- Carrier inside each track loop of a caravan trolley; outdoors.
- Datum (mm): x from mid-length, y from the machine's middle, z from the ground.
- Gearmotor: 60 across, 114 long, axis x 0, z 78, entering at y 80; its plate takes M5 screws 34 beside and 25 above and below the axis.
- Two 20 mm shafts at x ±56.5, z 67, with 23 mm spigots pressed in at y 80, bring up to 2.2 kN each.
- Outer bars, 40 wide, seat at y 200 on the shafts' line.
- Three roller pins, 111 long, M6 bolts, at x 0 and ±56.5, z 30, from y 86; their rollers are 25 across.
- M4 screws at y 203 to 206: cover x ±40, z 27 and 107; clips x ±64 and ±78, z 108.
- A 16 mm cable sleeve at x -60, z 97, on both sides of the machine.
- Keep clear: wheels, radius 52, around x ±126, z 67; track above z 116.6, its guide down to z 112.9 at y 137; the track's lower run below z 17.4, its guide up to z 21.1.
- 4,000 a year.

Nearly everything here runs straight along x, so an extrusion gives it ready-made: a closed box for the motor, two legs for the rollers and a shallow channel for the outer bars. Only the gap between the legs can't stay as extruded: it may come out half a millimetre wide or narrow, so the legs are extruded 1 mm thicker on their inner faces and milled to the 111 mm of the roller pins. 6063-T6 extrudes well and is anodised against the weather.

The box is 116 mm deep from the mounting face, 2 mm more than the motor. The inner wall is 6 mm thick, and its 60.04 mm bore pilots the gearhead. The roof lies at 115.5 mm, 1.1 mm under the track, and dips 3.5 mm to let the guide pass.

The channel is 40.4 mm wide and 3 mm deep, so it keeps the bars level. Above it a thicker band takes the clip screws and the upper cover screws.

The ends are stepped around the wheels: 72.5 mm from the middle at axle height, 79 mm below and 83 mm above. Sleeve holes at both x -60 and +60 let the same piece, turned round, serve the other side.

The part in FreeCAD (millimetres):

```python
"""Side profile."""

import FreeCAD as App
import Part
from FreeCAD import Vector

SIDES = (-1, 1)
CLEAR = {3: 3.4, 4: 4.5, 5: 5.5, 6: 6.6, 8: 8.4}
BELT_PITCH, BELT_TEETH, WHEEL_TEETH = 12.8, 66, 26
WHEELBASE = (BELT_TEETH - WHEEL_TEETH) * BELT_PITCH / 2
AXLE_X, AXLE_Z = WHEELBASE / 2, 67
SHAFT_X = 56.5
SHAFT_HOLE = 20.24
DUCT_X, DUCT_Z, DUCT_HOLE, DUCT_LEAD = -60, 97, 16, 1
PROFILE_IN, PROFILE_OUT, PROFILE_BAND, CHANNEL_Y = 80, 203, 206, 200
PROFILE_LOW, PROFILE_TOP, BAND_Z, FLOOR_Z = 22, 115.5, 102.5, (44, 47)
PROFILE_WALL, PROFILE_ROOF = 6, 3.5
ROOF_CHANNEL = (13, 10, 3.5)  # clears the track's guide
FACE_LINES = (36.5, 43, 91)
LEG_OUT = PROFILE_OUT - PROFILE_WALL
PROFILE_HALF, WAIST_HALF, SKIRT_HALF, SKIRT_Z = 83, 72.5, 79, 40
BAR_W = 40
INNER_BAR_Y = 59
DOWEL_D = 23
SHIM_T = 1  # DIN 988, picked in steps of 0.1 to take up the play along the cross shafts and the axles
ROLLER_XS = (-SHAFT_X, 0, SHAFT_X)
ROLLER_Z = 30
CLIP_X = 71
CLIP_SCREW_PITCH = 14
CLIP_SCREW_Z = 108
HUB_Y = INNER_BAR_Y + SHIM_T
HUB_L = CHANNEL_Y - SHIM_T - HUB_Y
HALF_W = 62
WHEEL_MID = HUB_Y + HUB_L - HALF_W
MOTOR_Z = 78
GEARBOX = (60, 52)
MOTOR_WINDOW, LEAD_IN = GEARBOX[0] + 0.04, 0.4
MOTOR_BOLTS = (68, 50)
COVER_SCREW = 40

MOTOR_PLATE_HOLES = [(i * MOTOR_BOLTS[0] / 2, j * MOTOR_BOLTS[1] / 2) for i in SIDES for j in SIDES]
PROFILE_BORES = [(0, MOTOR_Z, MOTOR_WINDOW, LEAD_IN), *[(i * SHAFT_X, AXLE_Z, DOWEL_D, LEAD_IN) for i in SIDES], *[(i * DUCT_X, DUCT_Z, DUCT_HOLE, DUCT_LEAD) for i in SIDES]]
COVER_HOLES = [(i * COVER_SCREW, j * COVER_SCREW) for j in SIDES for i in SIDES]
CLIP_SCREW_XS = [i * CLIP_X + j * CLIP_SCREW_PITCH / 2 for i in SIDES for j in SIDES]


def prism(points, direction):
    """The solid of a closed polygon, extruded along direction."""
    return Part.Face(Part.makePolygon(points + points[:1])).extrude(direction)


def lengthwise(points, y=0, z=0):
    """A prism over the profile's whole length; its points are (y, z), from the given place."""
    return prism([Vector(-PROFILE_HALF, y + a, z + b) for a, b in points], Vector(2 * PROFILE_HALF, 0, 0))


def drill(x, y, z, radius, depth):
    """A cylinder from (x, y, z) along y."""
    return Part.makeCylinder(radius, depth, Vector(x, y, z), Vector(0, 1, 0))


def profile_bar():
    """The side profile at its full length, before its ends and holes are cut."""
    leg, roof, half = PROFILE_IN + PROFILE_WALL, PROFILE_TOP - PROFILE_ROOF, BAR_W / 2 + 0.2
    bar = lengthwise([
        (PROFILE_IN, PROFILE_LOW), (leg, PROFILE_LOW), (leg, FLOOR_Z[0]),
        (LEG_OUT, FLOOR_Z[0]), (LEG_OUT, PROFILE_LOW), (PROFILE_OUT, PROFILE_LOW),
        (PROFILE_OUT, AXLE_Z - half), (CHANNEL_Y, AXLE_Z - half), (CHANNEL_Y, AXLE_Z + half), (PROFILE_OUT, AXLE_Z + half), (PROFILE_OUT, BAND_Z),
        (PROFILE_BAND, BAND_Z), (PROFILE_BAND, PROFILE_TOP), (PROFILE_IN, PROFILE_TOP)])
    cavity = Part.makeBox(2 * PROFILE_HALF, LEG_OUT - 1 - leg, roof - FLOOR_Z[1], Vector(-PROFILE_HALF, leg, FLOOR_Z[1]))
    cavity = cavity.makeFillet(1, [e for e in cavity.Edges if e.BoundBox.XLength > PROFILE_HALF])
    bar = bar.cut(cavity)
    # The roof dips under the track's guide
    mouth, floor, dip = ROOF_CHANNEL[0] / 2, ROOF_CHANNEL[1] / 2, ROOF_CHANNEL[2]
    bar = bar.fuse(lengthwise([(-mouth - 3, -1), (-floor - 2, -dip - 3), (floor + 2, -dip - 3), (mouth + 3, -1)], WHEEL_MID, PROFILE_TOP)).removeSplitter()
    bar = bar.cut(lengthwise([(-mouth, 0), (-floor, -dip), (floor, -dip), (mouth, 0)], WHEEL_MID, PROFILE_TOP))
    # Lines along the face
    for z in FACE_LINES:
        bar = bar.cut(lengthwise([(0.7, 0), (0, 0.7), (-0.7, 0), (0, -0.7)], PROFILE_OUT, z))
    return bar


body = profile_bar()

# The ends are stepped to clear the wheels
width = PROFILE_BAND - PROFILE_IN
for i in SIDES:
    step = [(WAIST_HALF, BAND_Z), (WAIST_HALF, SKIRT_Z), (SKIRT_HALF, SKIRT_Z), (SKIRT_HALF, 0), (AXLE_X, 0), (AXLE_X, BAND_Z)]
    body = body.cut(prism([Vector(i * x, PROFILE_IN, z) for x, z in step], Vector(0, width, 0)))
    body = body.cut(drill(i * SHAFT_X, PROFILE_IN, AXLE_Z, SHAFT_HOLE / 2, width))
for x in ROLLER_XS:
    body = body.cut(drill(x, PROFILE_IN, ROLLER_Z, CLEAR[6] / 2, width))

# Outer wall: cover and clip screws
for x, z in [(x, AXLE_Z + z) for x, z in COVER_HOLES] + [(x, CLIP_SCREW_Z) for x in CLIP_SCREW_XS]:
    body = body.cut(drill(x, LEG_OUT - 2, z, 2, PROFILE_BAND - LEG_OUT + 2))

# Inner wall: the bore that pilots the gearhead, its screws, the seats of the shafts' spigots, and a cable hole for either hand
for x, z in MOTOR_PLATE_HOLES:
    body = body.cut(drill(x, PROFILE_IN, MOTOR_Z + z, 2.5, PROFILE_WALL + 0.5))
for x, z, bore, lead in PROFILE_BORES:
    mouth = Part.makeCone(bore / 2 + lead, bore / 2, lead, Vector(x, PROFILE_IN, z), Vector(0, 1, 0))
    body = body.cut(mouth.fuse(drill(x, PROFILE_IN + lead, z, bore / 2, PROFILE_WALL + 0.5 - lead)))

result = body.removeSplitter()
Part.show(result)
```
